Where a 35 mm actuator rod leaves its front housing, a ring has to hold the rod's wiper and centre a mounting flange. Heights are from the floor of the housing's seat.

- Housing: round seat, 45 mm across and 3 mm deep, in line with the rod.
- Wiper: rubber, 42.6 mm outside when free, for a 42 mm seat. Its body is 4.5 mm thick; a nose up to 37.8 mm across reaches to 6 mm.
- Flange: centres on 45 h7 in front of the housing, over at least 2 mm. Its own screws carry its load.
- The rod moves at up to 700 mm/s and drags the wiper both ways; the ring must stay put.
- Indoors, paper dust. 400 a year.

Three fits must share one axis: the seat in the housing, the flange's centring and the wiper's recess. I turn them in one chucking from 6061 aluminium, part off, and face the cut end in a second. The ring is anodised.

The rear 3 mm is 44.98 mm across and is glued into the 45 mm seat with retaining compound and activator, which needs no screws in a wall only 1.5 mm thick. A taper over the first 0.8 mm starts it straight. In front the same diameter, within h7 as turned, runs on for 2.5 mm before a 0.5 mm chamfer.

With a press fit the centring would miss h7 once the ring is in. The seat squeezes a thin rear of 45.09 mm by nearly 0.09 mm, and the front, in one piece with it, closes by some hundredths; h7 ends at 44.975 mm, which leaves it 0.005 mm. Glue doesn't squeeze the ring. Less the taper, and 0.3 mm for a chamfer at the seat's mouth, the rear has 1.9 mm of straight joint. That gives 270 mm², which at a cautious 2 N/mm² holds 540 N, far more than the wiper drags. The compound goes on the ring, not in the seat, so that the surplus is wiped off forward, away from the wiper.

The recess is 42 mm across and 4.5 mm deep, open to the rear, so the wiper is trapped between the housing and a front lip. That lip is 1.5 mm thick and reaches in to 38 mm, which lets the wiper's nose through and clears the rod by 1.5 mm all round.

The part in build123d (millimetres):

```python
"""Front ring. Holds the wiper, and centres the optional mounting flange."""

from build123d import *

LEAD_IN = 0.5  # chamfer on the front edge
RING_D, RING_L, RING_BORE = 45, 6, 38
RING_SPIGOT = RING_D - 0.02  # h7 as turned; the rear has the same size and is glued into the housing, as a press fit would close the front
WIPER_D = 42
WIPER_L = 4.5
RING_OUTSIDE = [(RING_D - 0.6, 0), (RING_SPIGOT, 0.8), (RING_SPIGOT, RING_L - LEAD_IN), (RING_SPIGOT - 2 * LEAD_IN, RING_L)]
RING_INSIDE = [(WIPER_D + 0.6, 0), (WIPER_D, 0.3), (WIPER_D, WIPER_L), (RING_BORE, WIPER_L), (RING_BORE, RING_L)]


def profile(points):
    """The sketch of a turned profile, ready to revolve about z."""
    with BuildSketch(Plane.XZ) as sketch:
        Polygon(*[(d / 2, z) for d, z in points], align=None)
    return sketch.sketch


with BuildPart() as ring:
    revolve(profile(RING_OUTSIDE + RING_INSIDE[::-1]), Axis.Z)

result = ring.part
```
